The upright back panel of a small robot's open head holds a bare circuit card and a stop button's rail, and must be glossy black without paint. From the deck's top face on the centreline, x positive to the robot's left, all M3: feet at (±69, 27) mm, pillars to the front panel at (±52, 73) and (±52, 128), card pillars at (±41, 81) and (±41, 128), rail screws at (-4, 136) and (66, 136). Two thin aerial leads with small plugs pass through near (74, 110), and a 4 mm cable and two thin leads run along the deck beneath, between x = -40 and -20. A hand may strike the button with 80 N, 13.5 mm ahead of the panel. The robot is built 200 times a year, for indoor use.

A bare card sits close to this panel, and the face must shine unpainted; black cast acrylic insulates and is glossy as bought. It is laser-cut, 3 mm thick and 180 x 150 mm, which keeps the centre of every fixing at least 15 mm from the outer edges.

The 80 N strike goes down to the two feet. Even if one foot took it all, its screw would bear on the acrylic with only 80 / (3 x 3) = 8.9 MPa. The button's offset from the middle of the sheet adds 80 x (13.5 + 1.5) = 1,200 N mm of bending, or 4.4 MPa if the full width shares it. Round the rail's screws it will be higher, so that spot is to be tested.

An 8 mm hole passes the aerial leads with their plugs on. A notch in the bottom edge, 30 mm wide and 8 mm high with 4 mm corners, clears the cables on the deck.

The model, in CadQuery:

```python
"""Rear plate, seen from the front: x is as in the brief, y is the height above the floor, and the deck's top face is at y = 124. The panel's rear face is z = 0."""

from itertools import product as grid
import cadquery as cq

SIDES = (1, -1)
M3_HOLE = 3.4
ACRYLIC_T = 3
WINDOW_CORNER = 4
HEAD_W = 180
HEAD_H = 150
HEAD_Z = 200
HEAD_PILLARS = list(grid((52, -52), (252, 197)))
FOOT_SCREW = (69, 151)
HEAD_SCREWS = [*HEAD_PILLARS, *((s * FOOT_SCREW[0], FOOT_SCREW[1]) for s in SIDES)]
REAR_NOTCH_X, REAR_NOTCH, COAX_HOLE_AT, COAX_HOLE_D = -29, (30, 8), (74, 234), 8
RAIL_Z = 269
RAIL_SCREW_X = (-4, 66)
RAIL_SCREW_H = 9
CARD_Z = 228.5
CARD_SCREWS = list(grid((41, -41), (23.5, -23.5)))


def holes(places, d):
    return cq.Workplane("XY").pushPoints(places).circle(d / 2).extrude(ACRYLIC_T)


notch = (
    cq.Workplane("XY")
    .center(REAR_NOTCH_X, HEAD_Z - HEAD_H / 2)
    .rect(REAR_NOTCH[0], 2 * REAR_NOTCH[1])
    .extrude(ACRYLIC_T)
    .edges("|Z")
    .fillet(WINDOW_CORNER)
)

result = (
    cq.Workplane("XY")
    .center(0, HEAD_Z)
    .rect(HEAD_W, HEAD_H)
    .extrude(ACRYLIC_T)
    .cut(notch)
    .cut(holes([COAX_HOLE_AT], COAX_HOLE_D))
    .cut(holes(HEAD_SCREWS + [(x, CARD_Z + z) for x, z in CARD_SCREWS] + [(x, RAIL_Z - RAIL_SCREW_H) for x in RAIL_SCREW_X], M3_HOLE))
)
```
